Four motor cables pass through the hollow roll axis of a robot's forearm. Gears and a drive tube spin round them in grease at up to 820 rpm. Design the fixed sleeve that keeps cables and gears apart.

Distances run forward from the housing's rear face, where the sleeve is put in:
- 0 to 20: housing wall, bore 60.05 mm with a lead-in cone, six M6 threads on a 74 mm circle that go through into the grease, seat 88 mm across
- 28 to 38: inner ring of a thin ball bearing, bore 60 mm, which steadies a gear from the sleeve
- beyond: spinning parts with bores of 64 mm or more
- 354 to 364: lip seal for a 55 mm shaft, turning with the forearm at up to 175°/s

The cables fill a circle of 33 mm and twist by 200° each way. Grease must not leak at either end. Build rate: 300 a year.

Both ends must be tight, and the bearing and seal set two outside diameters. The sleeve is turned from thick-walled C45 tube. Its 48 mm bore stays as drawn: nothing fits in it, and boring 374 mm deep would only cost time. It leaves the 33 mm of cables room to twist.

The first 42 mm measure 60.01 mm. They fit the housing and hold the bearing's ring 0.01 tight. From there on the tube is 55 mm. It slides freely through the bearing for 324 mm before the tight seat begins, and clears the spinning parts by 4.5 mm. It ends at 366 mm, 2 mm past the seal. The seats of bearing and seal are ground.

The front end has a lead-in for the seal, which is pushed over it with the forearm. A plain 0.5 mm chamfer would leave the end 54 mm across, and the lip, which can be narrower than that when free, might catch on it and tear. So this end has a cone down to 51 mm, 3.5 mm long at 30° to the axis, with its edges rounded. The cone starts at 362.5 mm, 1.5 mm inside the seal's width. The lip points back toward the grease and touches the tube behind that, on the full 55 mm.

A flange, 86 mm across and 8 mm thick, takes six M6 screws from outside. An O-ring groove 8 mm ahead of it lies within the housing wall and seals the bore. The six threads open into the grease outside the O-ring, so their screws go in with thread sealant.

CAD program (CadQuery, mm):

```python
"""Guard tube 4."""

import cadquery as cq

CLEAR = {3: 3.4, 4: 4.5, 5: 5.5, 6: 6.6, 8: 9, 10: 11, 12: 13.5, 16: 17.5, 20: 22}
EDGE = 0.5  # lead-in chamfer on turned pieces
PLAY = 0.04
LIGHT_GRIP = 0.01
SQUEEZE, CORD, GROOVE = 0.2, 2, 3  # O-rings: share of the cord that is pressed away; cord and groove's width on a spigot

TUBE_4_PCD = 74
flange, spigot, body, tip, bore = 86 / 2, (60 + LIGHT_GRIP) / 2, 55 / 2, 51 / 2, 48 / 2

# guard tube; the cone leads the seal's lip on
tube = (
    cq.Workplane("XZ")
    .polyline([
        (flange - EDGE, -8), (flange, -8 + EDGE),
        (flange, -EDGE), (flange - EDGE, 0),
        (spigot, 0), (spigot, 42 - EDGE), (spigot - EDGE, 42),
        (body, 42), (body, 362.5), (tip, 366),
        (bore + EDGE, 366), (bore, 366 - EDGE),
        (bore, -8 + EDGE), (bore + EDGE, -8),
    ])
    .close()
    .revolve(360, (0, 0, 0), (0, 1, 0))
)

# For an O-ring round the spigot
groove_d = 60 + LIGHT_GRIP
groove_bottom = round(groove_d + PLAY - 2 * CORD * (1 - SQUEEZE), 1)
ring = (
    cq.Workplane("XY", origin=(0, 0, 8))
    .circle((groove_d + 1) / 2)
    .circle(groove_bottom / 2)
    .extrude(GROOVE)
)
tube = tube.cut(ring)

holes = (
    cq.Workplane("XY", origin=(0, 0, -9))
    .polarArray(TUBE_4_PCD / 2, 30, 360, 6)
    .circle(CLEAR[6] / 2)
    .extrude(10)
)
tube = tube.cut(holes)

# Both edges of the front cone are rounded, to spare the seal's lip
tube = (
    tube.edges("%CIRCLE")
    .filter(lambda e: e.Center().z > 362 and e.radius() > 25)
    .fillet(EDGE)
)

result = tube
```
